A cargo drone's electronics sit in its nose and need a hood against rain and sun that passes radio signals; 300 a year. Measure from the point on the ground below the craft's centre: x sideways, y rearward, z up. The hood closes a lower shell, about 406 mm wide, whose front is at y = -549 and whose upper edge runs near z = 677 at the flanks, rises to 694 at x ±96 and drops to 680 between x ±64. M4 rivet nuts in the shell's flanks are at y -402, z 669. At the rear, two M5 spacers end at x ±191, y -238, z 712, leaning with a frame that falls 12° rearward. Behind them stand two posts, 42 mm wide, at x ±190. They lean forward: their fronts are at y -218 at z 711, and reach y -229 near z 772.

Two satellite antennas, 28 mm across and 50 mm long, hang upright from the hood at x ±164, y -316, with their tops near z 765. Cables below rise to about z 720 near y = -320. The air inside must breathe through two snap-in vents for 8 mm holes. It comes off for service.

ASA passes radio waves and stands sunlight, and moulding gives the antenna housings, tabs and ledge in one piece. The wall is 2.5 mm throughout.

The hood is faceted, with its main edges rounded by 8 mm. Every face leans inward from the lower edge, so the mould can part along that edge. A raised panel runs along the middle and ends in a brow at the front.

Each antenna stands in its own cone, glued under the top. The cone is 19 mm in radius at the top, which leaves 2.5 mm round the antenna, and widens to 48 mm at the lower edge, which gives draft and a broad root. Small fillets blend it into the hood.

At the rear a ledge runs back parallel to the frame, so it lies flat on the two spacers. At the sides, tabs lap over the shell's flanks, shed rain outward and take the M4 screws. Four screws then free the whole hood, but for the antennas' two leads, which are unplugged from the receiver below. It is drawn forward as it rises, to pass the posts. All six holes, two of them for the vents, are drilled in a jig, as they lie aslant to the mould's opening.

The model, in build123d:

```python
"""Nose cover. A faceted hood with a raised panel that ends in the brow, a cone for each antenna, and a ledge that runs back to the posts."""

import functools
import math
from collections import namedtuple
from build123d import *

FRAME_Z, FRAME_SLOPE = 564, 12                  # the frame falls toward the tail
BEAM_H = 80
BLOCK_SCREW = (191, -264)
WALL = 2.5
SEAM_Z = 677
FLANK_X = 206
COVER_R = 8
SEAM = [(64, 680), (96, 694), (194, SEAM_Z)]    # x and z: the cover's edge steps up on both sides of its brow
SEAM_TAB, FLANK_SCREW = (-414, -390, 661), (-402, 669)  # a tab of the cover laps over each flank of the shell
HOOD_FACETS = [((0, -549, 680), (64, -549, 680), (64, -545, 714)), ((0, -545, 714), (64, -545, 714), (64, -520, 729)),
               ((0, -520, 729), (64, -520, 729), (64, -325, 780)), ((0, -325, 780), (64, -325, 780), (64, -290, 780)),
               ((0, -298, 780), (64, -298, 780), (64, -274, 718)), ((64, -551, 680), (FLANK_X, -485, SEAM_Z), (204, -483, 706)),
               ((64, -548, 712), (204, -483, 704), (78, -515, 730)), ((78, -515, 730), (192, -470, 714), (90, -325, 780)),
               ((FLANK_X, -485, SEAM_Z), (FLANK_X, -300, SEAM_Z), (205.5, -300, 706)), ((192, -470, 714), (FLANK_X, -300, 712), (90, -325, 780))]
PANEL_FACETS = [((0, -554, 680), (58, -554, 680), (58, -549, 722)), ((0, -549, 722), (58, -549, 722), (58, -522, 736)),
                ((0, -522, 736), (58, -522, 736), (58, -328, 786)), ((0, -328, 786), (58, -328, 786), (58, -290, 786)),
                ((0, -306, 786), (58, -306, 786), (58, -289, 750)), ((60, -554, 680), (60, -549, 722), (76, -540, 680)),
                ((58, -522, 736), (72, -328, 786), (74, -522, 722)), ((130, -500, 680), (130, -300, 680), (128, -300, 740))]
SPACER_L, LEDGE_END = 55, -224                  # the ledge behind the cones lies parallel to the frame, on two spacers
LEDGE_Z = [FRAME_Z + (BEAM_H / 2 + SPACER_L + WALL) / math.cos(math.radians(FRAME_SLOPE)) - y * math.tan(math.radians(FRAME_SLOPE)) for y in (-300, LEDGE_END)]
LEDGE_FACETS = [((0, -300, LEDGE_Z[0]), (64, -300, LEDGE_Z[0]), (64, LEDGE_END, LEDGE_Z[1])), ((0, LEDGE_END + 4, SEAM_Z), (64, LEDGE_END + 4, SEAM_Z), (64, LEDGE_END, LEDGE_Z[1])),
                HOOD_FACETS[8], ((0, -335, SEAM_Z), (64, -335, SEAM_Z), (64, -305, 720))]
CONE_AT = (164, -316)
CONE_TOP = 768
CONE_FLANK = [(19, CONE_TOP, 5), (25, 746, 30), (47, 712, 16), (49, 640, 0)]  # radius, height and rounding
CONE_BLEND, LEDGE_BLEND = 4, 3
VENT_AT, VENT = (186, -264), (8, 14, 2)
PITCH = {3: 0.5, 4: 0.7, 5: 0.8, 6: 1, 8: 1.25, 10: 1.5, 16: 1}
CLEAR = {3: 3.4, 4: 4.5, 5: 5.5, 6: 6.6, 8: 9, 10: 10.5}
X = Vector(1, 0, 0)
Z = Vector(0, 0, 1)


def sin(angle):
    return math.sin(math.radians(angle))


def cos(angle):
    return math.cos(math.radians(angle))


def point(place, *xyz):
    return (place * Pos(*xyz)).position


def way(place, direction):
    return point(place, *direction) - place.position


def facing(at, direction):
    """A place whose z axis has the given direction."""
    return Plane(origin=tuple(at), z_dir=tuple(direction)).location


def rounded_path(corners, closed):
    """Lines through (point, radius) corners, each rounded by its radius."""
    marks = []
    for k, (p, r) in enumerate(corners):
        if not r or not closed and k in (0, len(corners) - 1):
            marks.append([p])
            continue
        a, b = (corners[k - 1][0] - p).normalized(), (corners[(k + 1) % len(corners)][0] - p).normalized()
        half = a.get_angle(b) / 2
        marks.append([p + a * r * cos(half) / sin(half), p + (a + b).normalized() * (r / sin(half) - r), p + b * r * cos(half) / sin(half)])
    edges = []
    for k, mark in enumerate(marks):
        if len(mark) == 3:
            edges.append(Edge.make_three_point_arc(*mark))
        following = marks[(k + 1) % len(marks)][0]
        if (closed or k < len(marks) - 1) and (following - mark[-1]).length > 1e-6:
            edges.append(Edge.make_line(mark[-1], following))
    return Wire(edges)


def upward(wire):
    face = Face(wire)
    return face if face.normal_at().Z > 0 else -face


def outline(corners):
    """A face from (x, y, corner radius)."""
    return upward(rounded_path([(Vector(x, y), r) for x, y, r in corners], True))


def pad(face, plane, amount, mode=Mode.ADD):
    """Extrudes a flat face from a plane into the part that is being built."""
    extrude(plane * face, amount, dir=plane.z_dir, mode=mode)


def notches(part):
    """The edges in which two faces meet in a sharp inside corner."""
    normals = {}
    for face in part.faces():
        for edge in face.edges():
            normals.setdefault(edge, []).append(face.normal_at(edge @ 0.5))
    return [e for e, n in normals.items() if n[0].get_angle(n[-1]) > 25 and part.solid().is_inside(e @ 0.5 + (n[0] - n[-1]) * 0.05)]


def mirrored(half):
    """The corners of an outline from those on its +x side."""
    return half + [(-x, y, r) for x, y, r in reversed(half)]


Bore = namedtuple("Bore", "at along d depth kind", defaults=["plain"])  # kind: plain, sunk (countersunk 1 deep), ream, tap (through) or blind tap


def drill(bores):
    """Cuts holes; a blind tapped one is drilled three pitches past its thread."""
    cutters = []
    for b in bores:
        at, along = Vector(b.at), Vector(b.along).normalized()
        cutters.append(Solid.make_cylinder(b.d / 2, b.depth + 1, Plane(at - along, z_dir=along)))
        if b.kind == "blind tap":
            cutters[-1] = cutters[-1].fuse(Solid.make_cylinder((b.d - PITCH[b.d]) / 2, b.depth + 3 * PITCH[b.d], Plane(at, z_dir=along)))
        if b.kind == "sunk":
            cutters[-1] = cutters[-1].fuse(Solid.make_cone(b.d / 2 + 1, b.d / 2 - 1, 2, Plane(at, z_dir=along)))
    add(cutters, mode=Mode.SUBTRACT)


def faceted(facets, inside, wall=0.0):
    """A solid symmetric in x, bounded by planes through three points each; wall moves them inward."""
    solid = Solid.make_box(700, 700, 700, Plane(Vector(inside) - Vector(350, 350, 350)))
    for facet in facets:
        a, b, c = map(Vector, facet)
        normal = (b - a).cross(c - a).normalized()
        normal *= 1 if normal.dot(a - Vector(inside)) > 0 else -1
        for s in (1, -1) if abs(normal.X) > 1e-6 else (1,):
            n = Vector(s * normal.X, normal.Y, normal.Z)
            solid = solid.split(Plane(Vector(s * a.X, a.Y, a.Z) - n * wall, z_dir=n), Keep.BOTTOM)
    return solid


def softened(facets, inside, r, wall=0.0):
    """A faceted solid with every edge rounded by r; with a wall, the room inside it."""
    with BuildPart() as part:
        add(faceted(facets, inside, r))
        offset(amount=r - wall)
    return part.part


FRAME = Pos(0, 0, FRAME_Z) * Rot(-FRAME_SLOPE, 0, 0)
NOSE = (0, -420, 690)


def on_facet(facet, side, line, direction):
    """The place where a line meets a facet, or its mirror image; z is square to the facet, on the side that the line points to."""
    a, b, c = (Vector(side * x, y, z) for x, y, z in facet)
    normal = (b - a).cross(c - a).normalized()
    return facing(Vector(line) + direction * (a - Vector(line)).dot(normal) / direction.dot(normal), normal * math.copysign(1, direction.dot(normal)))


FLANK_SCREWS = [on_facet(HOOD_FACETS[8], s, (0, *FLANK_SCREW), s * X) for s in (1, -1)]
VENTS = [on_facet(LEDGE_FACETS[0], s, (s * VENT_AT[0], VENT_AT[1], 0), Z) for s in (1, -1)]
LEDGE_SEATS = [FRAME * Pos(s * BLOCK_SCREW[0], BLOCK_SCREW[1], BEAM_H / 2) for s in (1, -1)]
LEDGE_SCREWS = [seat * Pos(0, 0, SPACER_L + WALL) for seat in LEDGE_SEATS]
COVER_BORES = [Bore(at.position, way(at, -Z), d, WALL + 1) for row, d in ((FLANK_SCREWS, CLEAR[4]), (LEDGE_SCREWS, CLEAR[5]), (VENTS, VENT[0])) for at in row]


def above_seam(drop=0.0):
    """All that lies above the cover's edge."""
    half = [(x, z - drop, 0) for x, z in SEAM] + [(300, SEAM_Z - drop, 0), (300, 1100, 0)]
    with BuildPart() as part:
        pad(outline(mirrored(half)), Plane.XZ.offset(100), 550)
    return part.part


def cover_side():
    """All that lies above the cover's edge and its two tabs."""
    front, rear, low = SEAM_TAB
    with BuildPart() as part:
        add(above_seam())
        tab = outline([(front - 6, SEAM_Z + 1, 0), (front, low, 4), (rear, low, 4), (rear + 6, SEAM_Z + 1, 0)])
        for s in (1, -1):
            pad(tab, Plane.YZ.offset(s * (FLANK_X - 10)), s * 100)
    return part.part


def antenna_cone(wall):
    profile = outline([(-30, CONE_FLANK[-1][1], 0), (-30, CONE_TOP, 0), *CONE_FLANK])
    with BuildPart() as part:
        with BuildSketch(Plane.XZ):
            add(profile)
            offset(amount=-wall)
            split(bisect_by=Plane.YZ)
        revolve(axis=Axis.Z)
    return part.part


@functools.cache
def hood(wall):
    """The nose cover's body, drawn on below its edge, or with a wall the room inside it."""
    foot = Plane.XY.offset(SEAM_TAB[2] - 5 - wall)
    ledge, cones = softened(LEDGE_FACETS, (0, -280, 690), 5, wall), [Pos(s * CONE_AT[0], CONE_AT[1]) * Rot(0, 0, 90) * antenna_cone(wall) for s in (1, -1)]
    with BuildPart() as part:
        add(softened(HOOD_FACETS, NOSE, COVER_R, wall))
        for feature, blend in ((ledge, LEDGE_BLEND), (cones, CONE_BLEND), (softened(PANEL_FACETS, NOSE, 5, wall), 0)):
            add(feature)
            split(bisect_by=foot)
            if blend and not wall:
                fillet(notches(part), blend)
    return part.part


@functools.cache
def cover_moulding():
    with BuildPart() as part:
        add(hood(0))
        add(hood(WALL), mode=Mode.SUBTRACT)
        add(cover_side(), mode=Mode.INTERSECT)
    return part.part


with BuildPart() as part:
    add(cover_moulding())
    drill(COVER_BORES)

result = part.part
```
